Hull side for a sealed tracked robot, 200 a year. Datum: axle line, mid-length, inner face; x along, y up, mm.

Edges: lid y 47; floor y −55, x ±311; end walls x ±335.

Corner housings, x ±271.5: 73.9 spigot, 8 long; 74×2 O-ring under the outer flange; eight M5 at radius 46, ±22°, ±40° and opposite.

Wheel posts, M8×1, 9.5 long with a 1.5 relief at the outer face, 610 N each: (±67.4,−35.8), (−47.6,−35.8), (±78,22.7), (−37,22.7).

Inside: 6805 bearings, x 208.5, −144.5; 12 mm pin, 7 deep, x −195.5; brackets, M5, x 193.5, 223.5, −226.5, −121.5, y ±39, 4 mm dowels (185.5,±39), (−134.5,−39); drives, M3, x ±9, ±85, y −20.

End walls, from each end: M4 (4.75,36), (4.75,−16), (16,−39); 4 mm dowels (4.75,24), (13,−30).

Lid, floor: M4, x 0, ±110, ±210, ±302, 4 from the outer face; 2 mm foam inside the screws.

M5 screws and M8 posts go in with thread lock, which seals threads that pass through the wall.

Bearings, housings and wheel posts all hang on this plate, so it is milled from 6061-T6, 9.5 mm thick. That gives the M8 × 1 posts 8 mm of thread, all that their studs have beyond the relief.

The housings' spigots enter 74 mm bores. Outside, each bore has a counterbore 1.5 mm deep, which squeezes the 2 mm O-ring by 25%. The 6805 seats are cut 7 mm deep from inside, with a 0.5 mm relief behind. This leaves 2 mm of wall, so the hull stays closed there.

A rebate 2.5 mm wide and 1.4 mm deep runs along the inner edge at top and bottom. It squeezes the foam by 30%, while lid and floor seat on metal. Their M4 threads are 11 mm deep in the plate's edges.

The lower corners are cut at 45° to join floor and end walls. Five pockets, 6.5 mm deep, take out weight between the seats and leave 3 mm of wall.

The part in CadQuery (millimetres):

```python
"""Hull side."""

from math import cos, radians, sin, tan
import cadquery as cq

AXLE = 271.5  # from the middle of the hull to each main axle
REBATE, REBATE_DEEP, REBATE_R = 2.5, 1.4, 5  # the foam gaskets of lid and floor each lie in a rebate inside the screws, squeezed 30% when the cover seats on metal
CORD_GROOVE = 2.7
CORD_DEEP = 1.5
PITCH = {3: 0.5, 4: 0.7, 5: 0.8, 6: 1, 8: 1.25}
CLEAR = {3: 3.4, 4: 4.5, 5: 5.5, 6: 6.6, 8: 9}
DOWEL = 4
DOWEL_SHORT = 5.5
HULL_END = 335
WALL = 9.5
HULL_TOP, HULL_BOTTOM, HULL_CHAMFER = 47, -55, 24
RIM_IN = 4
RIM_STATIONS = (-302, -210, -110, 0, 110, 210, 302)
RIM_TAP = 11
FLOOR_END = HULL_END - HULL_CHAMFER
END_SCREWS = ((WALL / 2, 36), (WALL / 2, -16), (16, -39))  # behind the end face, height
END_DOWELS = ((WALL / 2, 24), (13, -30))
SIDE_POCKETS = ((93, 184, -38, 30), (-120, -93, -30, 30), (16, 66, -27, 39), (-66, -16, -27, 12), (-11, 11, -10, 30))  # from X, to X, from Y, to Y
WALL_POCKET_DEEP = 6.5
WALL_POCKET_R = 8
ROAD_PITCH = 115
ROAD_Y = -63.3
ARM = 55
ARM_DOWN = 30
STATIONS = ((-ROAD_PITCH, -1), (0, 1), (ROAD_PITCH, 1))  # each road wheel, and the way that its arm points
PIVOTS = [(x - way * ARM * cos(radians(ARM_DOWN)), ROAD_Y + ARM * sin(radians(ARM_DOWN))) for x, way in STATIONS]
DAMPER_LEAD, DAMPER_RISE = 10.6, 58.5  # its upper eye, from the arm's pivot
DAMPER_TOPS = [(x + way * DAMPER_LEAD, y + DAMPER_RISE) for (x, y), (_, way) in zip(PIVOTS, STATIONS)]
BEARING = {6000: (10, 26, 8), 6002: (15, 32, 9), 6805: (25, 37, 7), 6808: (40, 52, 7), 6909: (45, 68, 12)}
GRIP = 0.02
SPIGOT_D = 74
FLANGE_R = 46
FLANGE_SCREWS = [(FLANGE_R * cos(radians(a)), FLANGE_R * sin(radians(a))) for a in (-40, -22, 22, 40, 140, 158, 202, 220)]
MODULE = 2
GEAR_TEETH, TRACK_PINION, IDLER_TEETH, FLIPPER_PINION = 42, 21, 34, 17
TRACK_MOTOR_X = MODULE * (GEAR_TEETH + TRACK_PINION) / 2  # from the axle, toward the middle
IDLER_X = MODULE * (GEAR_TEETH + IDLER_TEETH) / 2
FLIPPER_MOTOR_X = IDLER_X + MODULE * (IDLER_TEETH + FLIPPER_PINION) / 2
IDLER_PIN = 12
IDLER_PIN_DEEP = 7
PINION_RELIEF = (32, 0.5)
BRACKET_SCREW_Y = 39
TRACK_BRACKET = {"screws": (-15, 15), "dowels": ((-23, BRACKET_SCREW_Y), (-23, -BRACKET_SCREW_Y))}  # X from the motor
FLIPPER_BRACKET = {"screws": (-82, 23), "dowels": ((10, -BRACKET_SCREW_Y),)}
READER_TAP = 6
SERVO_X, SERVO_Y, SERVO_SCREWS = 47, -20, 38


def side_holes():
    """Where a hull side is drilled, in its own frame."""
    (track, _), (flipper, _) = PINIONS
    brackets = ((track, TRACK_BRACKET), (flipper, FLIPPER_BRACKET))
    return {
        "M5": [(e * AXLE + x, y) for e in (1, -1) for x, y in FLANGE_SCREWS] + [(at + x, s * BRACKET_SCREW_Y) for at, b in brackets for x in b["screws"] for s in (1, -1)],
        "M8": PIVOTS + DAMPER_TOPS,
        "M3": [(e * SERVO_X + s * SERVO_SCREWS, SERVO_Y) for e in (1, -1) for s in (1, -1)],
        "clear": [(e * (HULL_END - x), y) for e in (1, -1) for x, y in END_SCREWS],
        "dowel": [(e * (HULL_END - x), y) for e in (1, -1) for x, y in END_DOWELS] + [(at + x, y) for at, b in brackets for x, y in b["dowels"]],
    }


PINIONS = [(AXLE - TRACK_MOTOR_X, 0), (FLIPPER_MOTOR_X - AXLE, 0)]


def turned(rows):
    """A solid of revolution about Z from rows (diameter, z)."""
    return cq.Workplane("XZ").polyline([(d / 2, z) for d, z in rows]).close().revolve(360, (0, 0), (0, 1)).val()


def seat_of(number):
    return BEARING[number][1] - GRIP


def core_of(m):
    return round(m - PITCH[m] + 0.001, 1)


def drilled_depth(m, depth):
    return depth + 2 * PITCH[m]


def point_of(d):
    return d / 2 / tan(radians(59))


def tapped(m, depth):
    """A blind tapped hole along +Z, from its mouth at the origin to the drill's point."""
    core, deep = core_of(m), drilled_depth(m, depth)
    return turned([(0, 0), (m, 0), (m, depth), (core, depth), (core, deep), (0, deep + point_of(core))])


def reamed(d, depth):
    return turned([(0, 0), (d, 0), (d, depth), (d - 0.2, depth), (d - 0.2, depth + 0.6), (0, depth + 0.6 + point_of(d - 0.2))])


def drilled(plane, points, tool):
    """The tool at each point of the workplane, along its normal."""
    return plane.pushPoints(points).eachpoint(lambda loc: tool.moved(loc), True)


holes = side_holes()
side = (
    cq.Workplane("XY")
    .polyline([(-FLOOR_END, HULL_BOTTOM), (FLOOR_END, HULL_BOTTOM), (HULL_END, HULL_BOTTOM + HULL_CHAMFER), (HULL_END, HULL_TOP), (-HULL_END, HULL_TOP), (-HULL_END, HULL_BOTTOM + HULL_CHAMFER)])
    .close()
    .pushPoints([(AXLE, 0), (-AXLE, 0)])
    .circle(SPIGOT_D / 2)
    .pushPoints(holes["M5"])
    .circle(5 / 2)
    .pushPoints(holes["M8"])
    .circle(8 / 2)
    .pushPoints(holes["clear"])
    .circle(CLEAR[4] / 2)
    .extrude(WALL)
)

# room for the O-rings under the corner housings
side = side.cut(
    cq.Workplane("XY", origin=(0, 0, WALL - CORD_DEEP))
    .pushPoints([(AXLE, 0), (-AXLE, 0)])
    .circle(SPIGOT_D / 2 + CORD_GROOVE)
    .extrude(CORD_DEEP)
)

# rebates for the gaskets
for end, y in ((HULL_END, HULL_TOP + REBATE_R - REBATE_DEEP), (FLOOR_END, HULL_BOTTOM - REBATE_R + REBATE_DEEP)):
    side = side.cut(
        cq.Workplane("XY", origin=(0, y, 0))
        .slot2D(2 * (end - WALL + REBATE) + 2 * REBATE_R, 2 * REBATE_R)
        .extrude(REBATE)
    )

# they save weight
for x0, x1, y0, y1 in SIDE_POCKETS:
    side = side.cut(
        cq.Workplane("XY", origin=((x0 + x1) / 2, (y0 + y1) / 2, 0))
        .rect(x1 - x0, y1 - y0)
        .extrude(WALL_POCKET_DEEP)
        .edges("|Z")
        .fillet(WALL_POCKET_R)
    )

side = (
    side
    # the pinions' outer bearings
    .pushPoints(PINIONS)
    .circle(seat_of(6805) / 2)
    .cutBlind(BEARING[6805][2])
    .pushPoints(PINIONS)
    .circle(PINION_RELIEF[0] / 2)
    .cutBlind(BEARING[6805][2] + PINION_RELIEF[1])
    .pushPoints([(IDLER_X - AXLE, 0)])
    .circle((IDLER_PIN + GRIP) / 2)
    .cutBlind(IDLER_PIN_DEEP)
)

side = side.cut(drilled(cq.Workplane("XY"), holes["dowel"], reamed(DOWEL - GRIP, DOWEL_SHORT)))
side = side.cut(drilled(cq.Workplane("XY"), holes["M3"], tapped(3, READER_TAP)))
rim_tap = tapped(4, RIM_TAP)
side = side.cut(drilled(cq.Workplane("XZ", origin=(0, HULL_TOP, 0)), [(x, WALL - RIM_IN) for x in RIM_STATIONS], rim_tap))
side = side.cut(drilled(cq.Workplane("ZX", origin=(0, HULL_BOTTOM, 0)), [(WALL - RIM_IN, x) for x in RIM_STATIONS], rim_tap))

result = side
```
